A small slider inside a leg rod's lower tube carries the ball stud of a thigh cuff. Heights are from the tube's lower end, with the slider at home.

- Tube bore 9.6 × 5.6 mm, R0.5 corners, anodised aluminium. A 5.4 mm slot in the rear wide wall lets the stud out.
- Stud: M4 thread 5.2 mm long, with 1.2 mm of plain run-out under a 5 mm shoulder. Its axis is at 32, and its ball 21 mm behind the tube's axis.
- A soft cushion ends at 18, and the slider rests on it.
- A spring, 5 mm outside and 4 mm inside, presses down at 42 with 4.5 to 7 N. A 3.5 mm guide rod inside it must be fixed to the slider.
- Travel 65 mm upward, often at every step, greased.
- Loads at the ball: 62 N fore and aft, and 150 N along the tube in a stumble.
- 4,000 a year.

The slider must run on anodised aluminium, hold a steel thread and resist tipping. Phosphor bronze does all three. It is milled on end from flat bar, with the four sliding faces cut in one pass so that they stay parallel.

The section is 9.3 × 5.3 mm, with 0.15 mm of play a side. It overlaps the slot by almost 2 mm at each edge, so a rearward push cannot pull it out.

A pull of 150 N on the 21 mm arm tips it with 3.2 N·m. Over the full 24 mm between cushion and spring, that is about 130 N at each end. A shorter slider would press harder.

The M4 hole goes right through, 14 mm above the lower end, with a 4.1 mm counterbore 1.2 mm deep for the stud's run-out. The top has a 3.6 mm hole, 6 mm deep, where the guide rod is bonded. Edges at both ends are chamfered 0.3 mm.

The model, in CadQuery:

```python
"""Carriage. Slides greased in the inner tube, whose lower end is on z = 0, and carries the ball stud."""

import cadquery as cq

TIP_SHANK = 15
STUD_UP = 32
CARRIAGE = (9.3, 5.3, 1)
CARRIAGE_L = 24
CUSHION_T = 3
GUIDE_HOLE = (3.6, 6)
CARRIAGE_TOP = TIP_SHANK + CUSHION_T + CARRIAGE_L
STUD_RUN_OUT = (4.1, 1.2)


def drilling(d, depth):
    """A hole down from the origin, by diameter and depth; it ends in the drill's point."""
    return (
        cq.Workplane("XZ")
        .polyline([(0, 1), (d / 2, 1), (d / 2, -depth), (0, -depth - 0.3 * d)])
        .close()
        .revolve(360, (0, 0, 0), (0, 1, 0))
    )


width, thickness, corner = CARRIAGE
carriage = (
    cq.Workplane("XY", origin=(0, 0, CARRIAGE_TOP))
    .rect(width, thickness)
    .extrude(-CARRIAGE_L)
    .edges("|Z")
    .fillet(corner)
    .faces("<Z or >Z")
    .edges()
    .chamfer(0.3)
    .copyWorkplane(cq.Workplane("ZX", origin=(0, thickness / 2, STUD_UP)))
    .pushPoints([(0, 0)])
    .cboreHole(4, *STUD_RUN_OUT)  # M4
    .cut(drilling(*GUIDE_HOLE).translate((0, 0, CARRIAGE_TOP)))
)

result = carriage
```
